Design the flapping fin of a toy squid. It is clear and glows orange at its edges. The datum is the centre of its hinge.

- Hinge: a fixed 3.2 mm bar with 3.2 mm free between its lugs. The hinge line leans 26 degrees from upright, running down and outward.
- It swings at least 35 degrees each way and stays where it is put.
- A round cap, 31.8 mm across, has its top 8.6 mm below the datum and its axis 9.8 mm inward.
- The body passes 3.1 mm from the hinge line, 27.5 mm down it.
- A second grip for a 3.2 mm bar, 29 mm down the hinge line, is for the owner's accessories.
- It goes on and off by hand, many times, and may stay clipped for years.
- 100,000 a year.

Staying put is easy if the blade is light. A six-sided blade of 41 by 48 mm and 2 mm thick weighs about 2.9 g. Its centre is 21 mm out, so it makes 0.6 N mm when level. The clip's 3.08 mm seat stands 0.12 mm open on the bar, and I expect about 8 N mm of friction; first shots will show.

The clips are 3.0 mm in outer radius, which just passes the body at the lower one. Jaws that short are stiff, so a 1 mm slit behind each seat lets them spring. The clips are 3.0 mm wide, for the space between the lugs. The blade starts 3 mm from the hinge line, which keeps it outside the cap's rim when flat.

The material is a clear ABS grade, which bears a lasting grip without crazing. It is injection moulded in a polished tool, split in the blade's middle plane. A slide at each end forms the seats and slits.

The model, in build123d:

```python
"""Fin. A six-sided flag with two clips on the z axis; the upper one is at the origin."""

import math
from build123d import *

SIDE_GAP = 0.1
CLIP_REACH, CLIP_LAND, CLIP_FLARE = 2.2, 0.3, 0.45
FIN_T = 2.0
FIN_CORNERS = [(3, 16), (11.5, 24), (44, 8)]  # out from the hinge line, and to each side of the middle
FIN_CLIPS, FIN_CLIP_R, FIN_CLIP_W, FIN_NECK = 29.0, 3.0, 3.0, 4.6
FIN_CLIP_SEAT, FIN_CLIP_MOUTH = 3.08, 2.9
FIN_NECK_W, FIN_SLIT_W = 4.0, 1.0  # a slit behind the seat makes the jaws springy
FIN_MARK_X, FIN_MARK_D, MARK_DEPTH = 4.8, 2.4, 0.2
DOWN = (Align.CENTER, Align.CENTER, Align.MAX)


def clip_section(radius, seat, mouth, neck, neck_width, offset=0):
    """An open clip for a bar at the origin: its mouth looks to -x, its neck runs to x = neck. An offset of its outside tapers the jaws."""
    throat, lip = mouth / 2, mouth / 2 + CLIP_FLARE
    land = math.sqrt(seat**2 - mouth**2) / 2 + CLIP_LAND
    with BuildSketch() as section:
        with Locations((offset, 0)):
            Circle(radius)
        Rectangle(neck, neck_width, align=(Align.MIN, Align.CENTER))
        Circle(seat / 2, mode=Mode.SUBTRACT)
        Polygon((0, throat), (-land, throat), (-CLIP_REACH, lip), (-CLIP_REACH, radius), (-2 * radius, 0), (-CLIP_REACH, -radius), (-CLIP_REACH, -lip), (-land, -throat), (0, -throat), align=None, mode=Mode.SUBTRACT)
    return section.sketch


middle = -FIN_CLIPS / 2
with BuildPart() as part:
    with BuildSketch(Plane.XZ):
        Polygon(*[(x, middle - z) for x, z in FIN_CORNERS], *[(x, middle + z) for x, z in FIN_CORNERS[::-1]], align=None)
    extrude(amount=FIN_T / 2, both=True)
    for z in (0, -FIN_CLIPS):
        with BuildSketch(Plane.XY.offset(z)):
            add(clip_section(FIN_CLIP_R, FIN_CLIP_SEAT, FIN_CLIP_MOUTH, FIN_NECK, FIN_NECK_W))
            SlotOverall(2 * FIN_CLIP_R - 2 * SIDE_GAP, FIN_SLIT_W, mode=Mode.SUBTRACT)
        extrude(amount=FIN_CLIP_W / 2, both=True)
    with Locations(*[Pos(FIN_MARK_X, 0, middle) * Rot(X=side) * Pos(Z=FIN_T / 2) for side in (90, -90)]):
        Cylinder(FIN_MARK_D / 2, MARK_DEPTH, align=DOWN, mode=Mode.SUBTRACT)

result = part.part
```
